A wooden toy figure stands astride a clothespin jaw and bows about its hips. Each leg joins jaw and hip on its own side; 400 are needed a year.

Datum: the foot hole's axis, at the middle of the jaw.
- The jaw is 10 mm wide. The hole runs right through it: 1.6 mm high in the middle, narrowing to a flat slit 3.0 mm long by 0.7 mm high. The two feet share its length.
- The hip axis is 19 mm straight above. The figure is 16.5 mm across there, with a 1.6 mm hole right through, also shared. It turns 13.6° on the legs.
- The figure's base is 4.5 mm below the hip axis and must not rub.
- The leg goes in sideways, into jaw and hip together, and must stay upright.
- Load: 5 N at the hips, shared by two legs. After a knock, fingers should be able to set it straight.

Foot and hip stub have to slide in together, so both are straight, parallel and point inward. One piece of 1.5 mm aluminium 5052-H32 wire does this, and it can be bent back by hand.

The ankle lies 6.8 mm from the centre, so its 2.25 mm bend begins right at the jaw's flank. The leg then slopes out to about 10.5 mm at the hip. This clears the figure's base by about 1 mm and leaves the stub straight through the whole bearing. Foot and stub both stop 0.5 mm short of the middle, so the two legs cannot meet.

A round foot could turn in its glue. The last 2.5 mm is hammered to 2.9 x 0.6 mm, which fits the slit and keys the leg upright.

With 2.5 N about 6.1 mm inside the hip bend, the stress is 2.5 x 6.1 / 0.33 = 46 MPa, well within this alloy. Tumbling deburrs the ends.

CAD program (CadQuery, mm):

```python
"""Leg. The flat of its foot keys it upright in the jaw. A pair comes from one run, so that both are equally high."""

import cadquery as cq

WIRE_D = 1.5
WIRE_BEND = 2.25
END_GAP = 0.5  # room beyond a wire's end in a hole
LEG_H, HIP_Y, ANKLE_Y = 19, 11, 6.8
FLAT_L, FLAT_W, FLAT_T, FLAT_RUN = 2.5, 2.9, 0.6, 1.8  # each foot is hammered flat and bedded in epoxy


def bent(path, diameter):
    """Round wire along a centre line."""
    start = path.startPoint()
    plane = cq.Plane(origin=start, xDir=(0, 0, 1), normal=(0, 1, 0))
    return cq.Workplane(plane).circle(diameter / 2).sweep(path)


def leg_path(toe=0):
    """From the foot in the jaw up to the stub on which the doll's hip turns; toe shortens the foot."""
    points = [(END_GAP + toe, 0), (ANKLE_Y, 0), (HIP_Y, LEG_H), (END_GAP, LEG_H)]
    return cq.Wire.makePolygon([cq.Vector(0, y, z) for y, z in points]).fillet(WIRE_BEND)


flat = cq.Workplane("ZX", origin=(0, END_GAP + FLAT_L, 0)).rect(FLAT_T, FLAT_W).extrude(-FLAT_L)

leg = (
    cq.Workplane("ZX", origin=(0, END_GAP + FLAT_L, 0))
    .rect(FLAT_T, FLAT_W)
    .workplane(offset=FLAT_RUN)
    .circle(WIRE_D / 2)
    .loft()
    .union(flat)
    .union(bent(leg_path(FLAT_L + FLAT_RUN), WIRE_D))
)

result = leg
```
